This beam carries both front steering heads of a field robot and ties them to its frame. One is needed.

Datum: the middle of its top face, x across the robot, y along it.
- Steering heads at x = ±115: a 54 mm spigot enters from above, and a flange 7 thick rests on top with four M4x16 screws on a 63 mm circle, at 45 degrees.
- Motor supports: M5 studs 8 long, from above, at (±44, ±40) and (±139, ±40).
- Steering stops: M5 screws from below at (±128, ±36).
- Frame: M5 screws at (±30, ±25), on supports 20 wide.
- The body's side panels stand at x = ±155.

Worst case at one wheel: 300 N upwards at x = 140, with 150 N outwards-acting side load at the ground, 229 below the datum. Mud and wet.

All the interfaces lie in one plane, so a flat plate does the job: 294 x 96 mm, laser-cut from 6061-T6. That leaves 8 mm to each side panel and 5.5 mm of metal outside the stud holes.

Thickness follows from the bending moment. Beside the outer windows, 45 mm from the middle, about 43 mm of width is left. There 300 x 95 + 150 x 224 = 62,000 N mm acts on 43 x 9.53² / 6 = 650 mm³: 95 MPa. At 4.76 mm it would be about 380, beyond the alloy's yield. The 9.53 mm also gives the M4 screws 9 mm of thread.

The head holes are 54.3 mm, so the spigots drop in. Three windows of 24 x 52 mm take out 0.1 kg. The small holes are drilled and tapped in a jig after cutting, and the plate is anodised against the wet.

CAD program (CadQuery, mm):

```python
"""Front beam. z = 0 is its underside; the brief's datum, the top face, lies at z = 9.53."""

import math
import cadquery as cq

THICK_PLATE = 9.53
CLEAR = {3: 3.4, 4: 4.5, 5: 5.5, 6: 6.6, 8: 9}
SIDES = (1, -1)
STEER_X = 115  # 25 inside the tyre's middle, so that the steering heads clear the side panels
STEER_STOP = 100
STOP_R = 38
STOP_PIN = (5, 16)
HOUSING_D = 54
HOUSING_PCD = 63
BEAM_L, BEAM_W, BEAM_CORNER, BEAM_WINDOW, BEAM_WINDOW_X = 294, 96, 6, (24, 52), 57
PILLAR_AT = [(a * x, b * 40) for a in SIDES for x in (44, 139) for b in SIDES]
KEEL_X = 30
FRONT_BOLT_Y = 25


def ring_of(pcd, count=4, first=45):
    return [(pcd / 2 * math.cos(math.radians(first + k * 360 / count)), pcd / 2 * math.sin(math.radians(first + k * 360 / count))) for k in range(count)]


STOP_ANGLE = STEER_STOP + 2 * math.degrees(math.asin((STOP_PIN[0] + 8.5) / 4 / STOP_R))  # the pin meets an M5 head
STOP_BOLTS = [(-STOP_R * math.cos(math.radians(STOP_ANGLE)), b * STOP_R * math.sin(math.radians(STOP_ANGLE))) for b in SIDES]
BEAM_M4 = [(a * (STEER_X + x), y) for a in SIDES for x, y in ring_of(HOUSING_PCD)]
BEAM_M5 = PILLAR_AT + [(a * (STEER_X + x), y) for a in SIDES for x, y in STOP_BOLTS]
FRONT_BOLTS = [(a * KEEL_X, b * FRONT_BOLT_Y) for a in SIDES for b in SIDES]
bolts = FRONT_BOLTS

windows = (
    cq.Workplane("XY")
    .pushPoints([(a * BEAM_WINDOW_X, 0) for a in SIDES] + [(0, 0)])
    .rect(*BEAM_WINDOW)
    .extrude(THICK_PLATE)
    .edges("|Z")
    .fillet(BEAM_CORNER)
)

beam = (
    cq.Workplane("XY")
    .box(BEAM_L, BEAM_W, THICK_PLATE, centered=(True, True, False))
    .edges("|Z")
    .fillet(BEAM_CORNER)
    .cut(windows)
    .faces(">Z")
    .workplane(origin=(0, 0, 0))
    .pushPoints([(a * STEER_X, 0) for a in SIDES])
    .hole(HOUSING_D + 0.3)
    .pushPoints(BEAM_M4)
    .hole(4)
    .pushPoints(BEAM_M5)
    .hole(5)
    .pushPoints(bolts)
    .hole(CLEAR[5])
)

result = beam
```
